Loose struts, 4 long, 1.93 high and 0.254 thick, must arrive one behind another, standing on edge, at a place where a robot picks them up. Your part is the shaken tray that sorts them. One a year.

Origin: track floor at the pick place's level, y along the flow from the feeder's front. The vibrating table below is 14.5 wide and has M2 threads at x = ±4.3, y = 47 and 73. A fixed post ends at y = 7; keep 1 mm from it, as the tray stops there when knocked.

From y = 43.1 a separate guide, 1.5 thick, lies on your part and leads the struts on. It shares the M2 screws and is set by hand, so tray and guide need 0.2 of play each way. At the pick, tool pins of 1.6 come down at x = 5.2 and -6.8, y = 65.5, to z = -3.3, and must not touch the table. Stay within 24 wide, y = 80 and z = 5.

A thin strut lies flat until its bed is too narrow for it. So the trough starts as a shallow dish 14 wide and closes, by y = 43, to a V only 1.5 wide at the top, less than a strut's height of 1.93. The walls steepen from about 11° to 66° and turn the strut onto its edge. Its keel is 0.4 wide and drops from 1.5 to 0.2, so the flow runs slightly downhill.

Some struts will lean on end. Openings at both sides, y = 31 to 38, let them tip out before the V gets tight. The table closes the openings below, so these struts gather there and must be put back by hand before the openings fill.

Behind y = 43 the top is a flat seat at z = 0. It carries the guide and is also the floor the struts slide on; the last 0.2 is a step down, so nothing catches at the joint.

The body is 3.5 thick below the floor, which keeps the pins' ends 0.2 off the table. They get 2.4 holes, and so do the M2 screws, for adjustment. Resin printing gives the smooth, changing walls, printed with the trough away from the supports.

The model, in CadQuery:

```python
"""Strut feeder tray."""

import cadquery as cq

PIN_X = 6
GRID = 6
PIN_ROOM_D = 2.4
TRAY_W, TRAY_Y, TRAY_T, GUIDE_T, GUIDE_FROM, EAR_X = 17, (8, 77), 3.5, 1.5, 43, 10.5
GUIDE_SCREW_X, GUIDE_SCREW_Y, PICK_Y = 4.3, (47, 73), 65.5
GUIDE_HOLE_D = 2.4  # ISO 273 medium for M2, in trays and guides; under the screws' heads
STRUT_TRACK = 0.4
HOPPER_HALF, HOPPER_H, HOPPER_Y = 7, 3.4, (9.5, 37)
STRUT_TROUGH = [(HOPPER_Y[0], 1.5, HOPPER_HALF, 2.8), (19, 1.2, HOPPER_HALF, 3.3), (33, 0.6, 2.7, 3.3), (GUIDE_FROM, 0.2, 1.55, 3.3), (55, 0, STRUT_TRACK / 2 + 0.05, 3.3)]
STRUT_REJECT = ((1.2, 5.5), (31, 38))  # a strut that leans on its end tips out here
STRUT_SPAN = 1.6
STRUT_TIP = (STRUT_SPAN / 2, GRID / 2)
SIDES = (-1, 1)

GUIDE_SCREWS = [(s * GUIDE_SCREW_X, y) for s in SIDES for y in GUIDE_SCREW_Y]
TRAY_EDGE = [(TRAY_W / 2, PICK_Y - 6), (EAR_X, PICK_Y - 3), (EAR_X, PICK_Y + 3), (TRAY_W / 2 - 0.5, PICK_Y + 7), (TRAY_W / 2 - 1.5, TRAY_Y[1])]


def pin_places(tip):
    """Where a tool's pins stand when its tip is over the track."""
    return [(s * PIN_X - tip[0], PICK_Y) for s in SIDES]


def tray_blank(tip):
    """A block for the hopper, and the seat of the guide; the track's floor is z = 0."""
    right = [(TRAY_W / 2, TRAY_Y[0]), *TRAY_EDGE]
    left = [(-x, y) for x, y in reversed(right)]
    seat = (
        cq.Workplane("YZ")
        .polyline([(GUIDE_FROM, 0), (TRAY_Y[1], 0), (TRAY_Y[1], HOPPER_H), (HOPPER_Y[1], HOPPER_H), (GUIDE_FROM, GUIDE_T)])
        .close()
        .extrude(EAR_X, both=True)
    )
    screw_holes = cq.Workplane("XY").pushPoints(GUIDE_SCREWS).circle(GUIDE_HOLE_D / 2).extrude(-TRAY_T)
    pin_holes = cq.Workplane("XY").pushPoints(pin_places(tip)).circle(PIN_ROOM_D / 2).extrude(-TRAY_T)
    return (
        cq.Workplane("XY", origin=(0, 0, -TRAY_T))
        .polyline(right + left)
        .close()
        .extrude(TRAY_T + HOPPER_H)
        .cut(seat)
        .cut(screw_holes)
        .cut(pin_holes)
    )


def chute(sections):
    """The room over a floor that is given as (y, its points from left to right)."""
    wires = []
    for y, floor in sections:
        outline = [*floor, (floor[-1][0], HOPPER_H + 1), (floor[0][0], HOPPER_H + 1)]
        wires.append(cq.Wire.makePolygon([cq.Vector(x, y, z) for x, z in outline], close=True))
    return cq.Workplane(obj=cq.Solid.makeLoft(wires, True))


def strut_trough(rows):
    return chute([(y, [(-half, rim), (-STRUT_TRACK / 2, keel), (STRUT_TRACK / 2, keel), (half, rim)]) for y, keel, half, rim in rows])


(reject_x0, reject_x1), (reject_y0, reject_y1) = STRUT_REJECT
reject = (
    cq.Workplane("XY", origin=(0, 0, -TRAY_T))
    .pushPoints([(s * (reject_x0 + reject_x1) / 2, (reject_y0 + reject_y1) / 2) for s in SIDES])
    .rect(reject_x1 - reject_x0, reject_y1 - reject_y0)
    .extrude(TRAY_T + HOPPER_H)
)

result = tray_blank(STRUT_TIP).cut(strut_trough(STRUT_TROUGH[:-1])).cut(reject)
```
